A drone's payload hangs from a plate that slides in from the front between two rails. This is the left one. Origin: its mounting face above, at the front mouth, on the inner face; y runs aft, x outward.

The plate is 3 thick, and its top lies 3.5 below the mounting face. Its edge reaches x = 6 and is bevelled at 45° underneath, with a 0.5 land at the top. It engages over 84. A hand-tightened screw in the opposite rail wedges the plate into this one, which must set its position.

M4 screws come at (11.3, 13.4) and (11.3, 72). A spring plunger, thread M6 and 9.5 long, comes in from outside at y = 42, 4.2 below the mounting face, and must reach the plate's edge.

The payload is 5 kg; at a landing of twice its weight, half of the 98 N comes here, 3 ahead of the mouth. Crews fit it by feel, in rain and dust. 40 a year.

The plate is wedged into this rail, so the groove has no play: a flat roof 3.5 down and a 45° flank that meets it at x = 6.5, exactly on the plate's bevel. Pushing sideways then also lifts the plate against the roof and takes out all rattle.

The bar is 16 wide and 13 high. Behind the flared mouth, that leaves a lip 3 thick at its edge and 9.5 at the root, ample for the 60 N or so that the overhanging load puts near the front end, and keeps the M4 holes clear of the groove.

For fitting by feel, the roof runs on 8 ahead of the mouth as a shelf, with a 2 mm chamfer. One holds the plate up against it and pushes. The groove's first 10 mm then flare by 3, so the plate needn't be aimed. Alone, the flare would thin the lip's edge from 3 to 0.4 at the mouth, a sharp corner just where hands feel for the groove. So the lip's inner corner is cut back by 3 at the mouth, running out over the same 10 mm, which keeps the edge at least 3 thick, and is then deburred.

The plunger's hole goes right through to the groove. From the outer face to the groove's root is 9.5, so the plunger's thread ends flush there. I mill it from 6061 flat bar in two set-ups and anodise it against wear.

CAD program (CadQuery, mm):

```python
"""Fixed rail. The left rail, which the plate is wedged into, with the spring plunger's thread. Outward is -X here, so the brief's x counts negative; Z points up."""

import math
import cadquery as cq

ARMS = range(6)  # 0 right, then anticlockwise from above
BLOCK_R = 160
BLOCK_T = 22
BLOCK_BOLTS = 42
BLOCK_MID = BLOCK_R + BLOCK_T / 2
FRAME_HOLE = 4.2
SPACER_Y = 100
RAIL_Y, RAIL_L, RAIL_X, RAIL_W, RAIL_H = -172, 84, 56, 16, 13  # a 45 degree dovetail from RAIL_Y aft
RAIL_SHELF, SHELF_CHAMFER, RAIL_FLARE, RAIL_FLARE_L = 8, 2, 3, 10
CATCH_Y = -130
CATCH_DOWN = 4.2
CATCH_THREAD = 6
SLIDE_T = 3
SLIDE_W = 124
SLIDE_LAND = 0.5
SLIDE_DOWN = 6.5
PITCH = {2.5: 0.45, 3: 0.5, 4: 0.7, 5: 0.8, 6: 1}


def block_hole(k, s):
    a = math.radians(60 * k)
    y = s * BLOCK_BOLTS / 2
    return BLOCK_MID * math.cos(a) - y * math.sin(a), BLOCK_MID * math.sin(a) + y * math.cos(a)


BLOCK_HOLES = [block_hole(k, s) for k in ARMS for s in (1, -1)]
RAIL_SPACERS = [BLOCK_HOLES[11], BLOCK_HOLES[8]]  # places of the rails' front screws, right and left, from the drone's centre
BELLY_SPACERS = [(x, y) for y in (-SPACER_Y, SPACER_Y) for x, _ in RAIL_SPACERS]
RAIL_SCREWS = [(x - RAIL_X, y - RAIL_Y) for x, y in (RAIL_SPACERS[0], BELLY_SPACERS[0])]
RAIL_ROOF = SLIDE_DOWN - SLIDE_T
RAIL_APEX = SLIDE_W / 2 + SLIDE_LAND - RAIL_X
CATCH_AT = (-RAIL_W, CATCH_Y - RAIL_Y, -CATCH_DOWN)
CATCH_TAP = 12


def dovetail_rail(apex):
    """The right-hand form, which is mirrored below: z = 0 is its mounting face, x = 0 is its inner face, y = 0 its flared mouth; the shelf before the mouth takes the plate first."""
    body = (
        cq.Workplane("XY", origin=(0, -RAIL_SHELF, -RAIL_H))
        .box(RAIL_W, RAIL_SHELF + RAIL_L, RAIL_H, centered=False)
        .edges("|Z")
        .fillet(2)
    )
    shelf = (
        cq.Workplane("YZ")
        .polyline([(0, -RAIL_ROOF), (SHELF_CHAMFER - RAIL_SHELF, -RAIL_ROOF), (-RAIL_SHELF, SHELF_CHAMFER - RAIL_ROOF), (-RAIL_SHELF, -RAIL_H), (0, -RAIL_H)])
        .close()
        .extrude(RAIL_W, both=True)
    )
    groove = (
        cq.Workplane("XZ", origin=(apex, RAIL_FLARE_L, -RAIL_ROOF))
        .polyline([(0, 0), (-RAIL_H, 0), (-RAIL_H, -RAIL_H)])
        .close()
        .extrude(RAIL_L, both=True)
    )
    turn = math.degrees(math.atan2(RAIL_FLARE, RAIL_FLARE_L))
    flare = groove.rotate((apex, RAIL_FLARE_L, 0), (apex, RAIL_FLARE_L, 1), turn)
    # the lip's inner corner goes back with the flare, so its edge stays 3 thick
    lip = (
        cq.Workplane("XY", origin=(0, 0, -RAIL_H))
        .polyline([(-RAIL_FLARE, -RAIL_FLARE_L), (2 * RAIL_FLARE, -RAIL_FLARE_L), (-RAIL_FLARE, 2 * RAIL_FLARE_L)])
        .close()
        .extrude(RAIL_H / 2, both=True)
    )
    return (
        body.cut(shelf).cut(groove).cut(flare).cut(lip)
        .faces(">Z")
        .workplane(origin=(0, 0, 0))
        .pushPoints(RAIL_SCREWS)
        .hole(FRAME_HOLE)
    )


rail = (
    dovetail_rail(RAIL_APEX)
    .mirror("YZ")
    .faces("<X")
    .workplane(origin=CATCH_AT)
    .cboreHole(CATCH_THREAD - PITCH[CATCH_THREAD], CATCH_THREAD, CATCH_TAP, RAIL_W + 1)
)

result = rail
```
